The last gear carrier of a robot arm's joint has to turn the drum round it. The drum's bearings give a little under load, and that tilt must not reach the gear teeth.

- Torque: 735 N m in both directions, without play.
- Carrier, in the centre: six 12 mm steel pins on a 96 mm circle, the first at 0°, stand out of its face. Six M8 screws on a 52 mm circle, the first at 30°, clamp the part to it.
- Drum: a recess 298 mm across, with eight M6 screws on a 284 mm circle, the first at 22.5°.
- In some joints two 4 mm cables pass through, side by side, 131 mm from the axis at 180°.
- Vacuum. Seven a year.

What is wanted is stiff in twist and soft in tilt, and a thin flat disc is both. I cut it by laser from 1.9 mm stainless 304, 297.6 mm across.

The pins carry the torque in the middle. Each bears 735 / 0.048 / 6 = 2.55 kN, or 112 MPa on the edge of its hole. To have no play, all six must fit tightly at once. So their holes are reamed through plate and carrier together, 0.03 mm under the pins, and the two stay a marked pair. The M8 screws only clamp.

Eight holes of 28 mm and eight of 40 mm make the disc softer in bending. One of the larger ones passes the cables. The inner row is the narrow place for shear: 241 mm of metal are left on a 74 mm radius, and 9.9 kN there make about 22 MPa.

The part in build123d (millimetres):

```python
"""Flex plate."""

from collections import namedtuple
from functools import cache
from build123d import *

Thread = namedtuple("Thread", "pitch clearance counterbore head key")
M = {4: Thread(0.7, 4.5, 8, 7, 3), 5: Thread(0.8, 5.5, 9.5, 8.5, 4), 6: Thread(1, 6.6, 11, 10, 5), 8: Thread(1.25, 9, 15, 13, 6), 10: Thread(1.5, 11, 18, 16, 8)}
PRESS = 0.03
Stage = namedtuple("Stage", "module sun planet ring count top width carrier pin")
STAGES = (Stage(1.5, 19, 35, 89, 3, 27, 8, 6, 8), Stage(1.5, 19, 35, 89, 3, 12, 10, 8, 8),
          Stage(2, 22, 23, 68, 3, -7, 14, 10, 12), Stage(2, 28, 20, 68, 6, -32, 22, 13.6, 12))  # 453 to 1
HUB_SCREWS = 26, 6, 30
FLEX_T = 1.9
SUN_SEAT_D = 12
DRUM_REGISTER = 298
DRUM_SCREWS = 142, 8, 22.5
CABLE_R = 128


def angles(pattern):
    return [pattern[2] + 360 * k / pattern[1] for k in range(pattern[1])]


def circle(pattern, z=0):
    """The places of a bolt circle (radius, count, first angle), each with its x pointing outward."""
    return [Rot(0, 0, angle) * Pos(pattern[0], 0, z) for angle in angles(pattern)]


def orbit(stage):
    return stage.module * (stage.sun + stage.planet) / 2


def planet_circle(stage):
    return orbit(stage), stage.count, 0


@cache
def make_flex_plate():
    """Stiff in twist and soft in bending, so that the housing's strain does not reach the teeth."""
    with BuildPart() as plate:
        with BuildSketch():
            Circle(DRUM_REGISTER / 2 - 0.2)
            Circle(SUN_SEAT_D, mode=Mode.SUBTRACT)
            for pattern, diameter in ((DRUM_SCREWS, M[6].clearance), (HUB_SCREWS, M[8].clearance), (planet_circle(STAGES[-1]), STAGES[-1].pin - PRESS), ((CABLE_R - 12, 8, 0), 40), ((74, 8, 22.5), 28)):
                with Locations(*circle(pattern)):
                    Circle(diameter / 2, mode=Mode.SUBTRACT)
        extrude(amount=FLEX_T)
    return plate.part


result = make_flex_plate()
```
